In a pallet shuttle cart, a sliding shoe takes up wear in the chain that keeps two lift shafts in step, and this part holds the shoe on the cart's steel floor. The shoe is 110 mm long and lies flat against one side of the part. It is held by two M6 screws with 12 mm washers, 84 mm apart along the chain; they sit 22 mm above the floor with a new chain and must be able to rise 40 mm.

The shoe presses only on the slack run, which carries no lift load, and is set by hand. The chain's pins end 2.5 mm from the part's near face, and the deck comes down to 143 mm above the floor. The place is dry and dusty; 300 are needed a year.

The shoe needs a flat guide, two parallel paths and a firm foot, so one upright plate does the job. It is laser-cut from 6 mm S235, which welds directly to the floor, and it needs no bend.

Two upright slots, 6.6 mm wide and 84 mm apart, let the M6 screws move from 22 to 62 mm above the floor. Two slots rather than one keep the shoe from tipping as it is set. Slots cut right through also let the screws clamp at any height.

The plate is 110 mm long, as long as the shoe, which leaves 9.7 mm of steel outside each slot. At 76 mm high it keeps 10.7 mm above them, so the slots stay closed at the top, and it remains far below the deck. The upper corners are rounded to 5 mm.

The model, in build123d:

```python
"""Tensioner lug."""

from build123d import *

BELLY = -60
FLOOR_T = 3
LUG_T = 6
FLOOR_Z = BELLY + 6 + FLOOR_T  # upper face of the floor
SHOE_SCREW_Y = 42
SHOE_SCREW_Z = -29
TENSIONER_LUG, SHOE_TRAVEL = (110, 76), 40  # the shoe's travel takes up about 10 mm of chain
CLEAR = {3: 3.4, 4: 4.5, 5: 5.5, 6: 6.6, 8: 9, 10: 11, 12: 12.5, 14: 15, 16: 17.5}
BOTH = (1, -1)

with BuildPart() as lug:
    with BuildSketch(Plane.YZ) as outline:
        Rectangle(*TENSIONER_LUG, align=(Align.CENTER, Align.MIN))
        fillet(outline.vertices().group_by(Axis.Y)[-1], 5)
        with Locations([(s * SHOE_SCREW_Y, SHOE_SCREW_Z - FLOOR_Z + SHOE_TRAVEL / 2) for s in BOTH]):
            SlotCenterToCenter(SHOE_TRAVEL, CLEAR[6], rotation=90, mode=Mode.SUBTRACT)
    extrude(amount=LUG_T)

result = lug.part
```
